An air propeller of 127 mm tip radius drives a survey boat along quay walls, and this piece must keep walls and reeds off the blade tips. It is carried by six 4 mm rods that radiate evenly from the motor's mount in one plane, and the propeller turns about the same axis in a plane 35.5 mm ahead of the rods. A wall may push the rim anywhere with 50 N, and the rim must not reach the blades. Nothing may stand more than 146 mm from the axis, as a leg of the boat passes 148 mm from it, 5 mm behind the rods' plane. It lives in sun and spray, has to be seen from the bank, and is needed 60 times a year.

The danger is the rim bending in between two rods, so I want stiffness without much weight at the end of a long arm. The wall is 2.2 mm at 280 mm outside diameter, 10.8 mm clear of the blade tips. Each edge carries a bead 3 mm wide that stands 3.5 mm outward. That stiffens the wall without coming nearer the blades, and it brings the ring to 287 mm. I estimate contact with the blades at about 60 N between rods, so 50 N needs a test.

The ring is 46 mm wide, reaching from behind the rods to 5.5 mm ahead of the propeller's plane. Six bosses, 7.5 mm across, stand 6.4 mm in from the wall and have 4.2 mm holes in which the rods are bonded.

I sinter it in PA12, lying flat. It is tough in a knock, and the bosses cost no tooling. Orange paint shields it from the sun and makes it visible.

The model, in build123d:

```python
"""Guard ring. z runs aft along the propeller's axis, from the face that the motor sits on: the rods lie at z = 3.5, the propeller's plane at z = -32."""

import math
from build123d import *

DOWN = (Align.CENTER, Align.CENTER, Align.MAX)
HUB_T = 7
RING_D, RING_W, RING_T, RING_BOSS, RING_BACK = 280, 46, 2.2, 7.5, 8.5
RING_BEAD, RING_BEAD_W = 3.5, 3
SPOKES = 6
SPOKE_HOLE = 4.1


def at(origin, z=(0, 0, 1), x=None):
    """A place with its z axis along z."""
    return Location(Plane(origin, x_dir=x or ((0, 1, 0) if z[0] else (1, 0, 0)), z_dir=z))


SPOKE_WAYS = [(math.sin(2 * math.pi * k / SPOKES), math.cos(2 * math.pi * k / SPOKES), 0) for k in range(SPOKES)]


def radial(way, radius, z):
    return at((way[0] * radius, way[1] * radius, z), way, (0, 0, 1))


with BuildPart() as ring:
    with BuildSketch(Plane.XZ):
        with Locations(((RING_D - RING_T) / 2, RING_BACK - RING_W / 2)):
            Rectangle(RING_T, RING_W - RING_BEAD_W)
            with Locations((RING_BEAD / 2, 0)), GridLocations(0, RING_W - RING_BEAD_W, 1, 2):
                RectangleRounded(RING_T + RING_BEAD, RING_BEAD_W, 1)
    revolve(axis=Axis.Z)
    with Locations(*[radial(way, (RING_D - RING_T) / 2, HUB_T / 2) for way in SPOKE_WAYS]):
        Cylinder(RING_BOSS / 2, RING_BOSS, align=DOWN)
        Hole(SPOKE_HOLE / 2 + 0.05, RING_BOSS + 1)

result = ring.part
```
